A pool cleaner has a roller across its belly that wipes settled dirt off the floor toward a suction slot. This task is the roller's soft working surface.

It sits on a hexagonal ABS tube, 16 mm across flats and 165 mm long, and must not slip on it. End plugs with flanges 22 mm across close both ends. The roller's axis is fixed 24 mm above the floor on which the wheels stand, and the trough around it has a radius of 27 mm.

The roller turns at up to 120 rpm, both ways. Its drive is weak: on slimy tile it gives only 19 N·mm, so the surface has to yield when it meets the floor. It works in chlorinated water with sand and small stones. We build 150,000 machines a year, with one roller in each.

With 19 N·mm to spend, a brush or a solid tread pressed on the floor would stall. Thin fins that bend are safer. They reach a radius of 25 mm, 1 mm below floor level, and leave 2 mm to the trough.

I mould TPE straight over the hexagonal tube, so the flats carry the torque. The sleeve is 22 mm across, like the end flanges, which leaves 1.8 mm of rubber over the hexagon's corners. The fins stand 14 mm free and thin from about 1.2 mm to 0.7 mm at the tip.

Four rows at 90° suit a two-part mould: two rows lie in the parting plane and two point along the pull. Each row is split into five fins of 21 mm and five of 9 mm, so a stone bends one fin and not the row. Two rows are turned end for end, which covers half of the gaps. The gaps every 33 mm line up in all rows and leave narrow unwiped strips. The torque is to be tested.

The model, in CadQuery:

```python
"""Roller sleeve, from the middle of the roller, with z along its axis. ROLLER_Z is the height of that axis above the floor."""

import math

import cadquery as cq

ROLLER_Z = 24
WIPE = 1
SLEEVE_R = 11
ROLLER_R = ROLLER_Z + WIPE
FIN_ROWS, FIN_SETS, FIN_LONG, FIN_SHORT, FIN_GAP, FIN_T = 4, 5, 21, 9, 1.5, 1.2
ROLLER_L = FIN_SETS * (FIN_LONG + FIN_SHORT + 2 * FIN_GAP)
CORE_AF = 16


def blade(length):
    return (
        cq.Workplane("YZ", origin=(SLEEVE_R - 1, 0, 0))
        .rect(FIN_T, length)
        .extrude(ROLLER_R - SLEEVE_R + 1, taper=1)
        .faces(">X")
        .edges("<Z or >Z")
        .fillet(2)
    )


pitch, long, short = ROLLER_L / FIN_SETS, blade(FIN_LONG), blade(FIN_SHORT)
row = [part.translate((0, 0, k * pitch + at + FIN_GAP / 2 - ROLLER_L / 2)) for k in range(FIN_SETS)
       for part, at in ((short, FIN_SHORT / 2), (long, FIN_SHORT + FIN_GAP + FIN_LONG / 2))]

sleeve = cq.Workplane("XY").cylinder(ROLLER_L, SLEEVE_R)
for k in range(FIN_ROWS):
    for part in row:
        fin = part.rotate((0, 0, 0), (1, 0, 0), 180 * (k // 2)).rotate((0, 0, 0), (0, 0, 1), 360 / FIN_ROWS * k)
        sleeve = sleeve.union(fin)

core = cq.Workplane("XY").polygon(6, CORE_AF / math.cos(math.pi / 6)).extrude(ROLLER_L, both=True)
sleeve = sleeve.cut(core)

result = sleeve
```
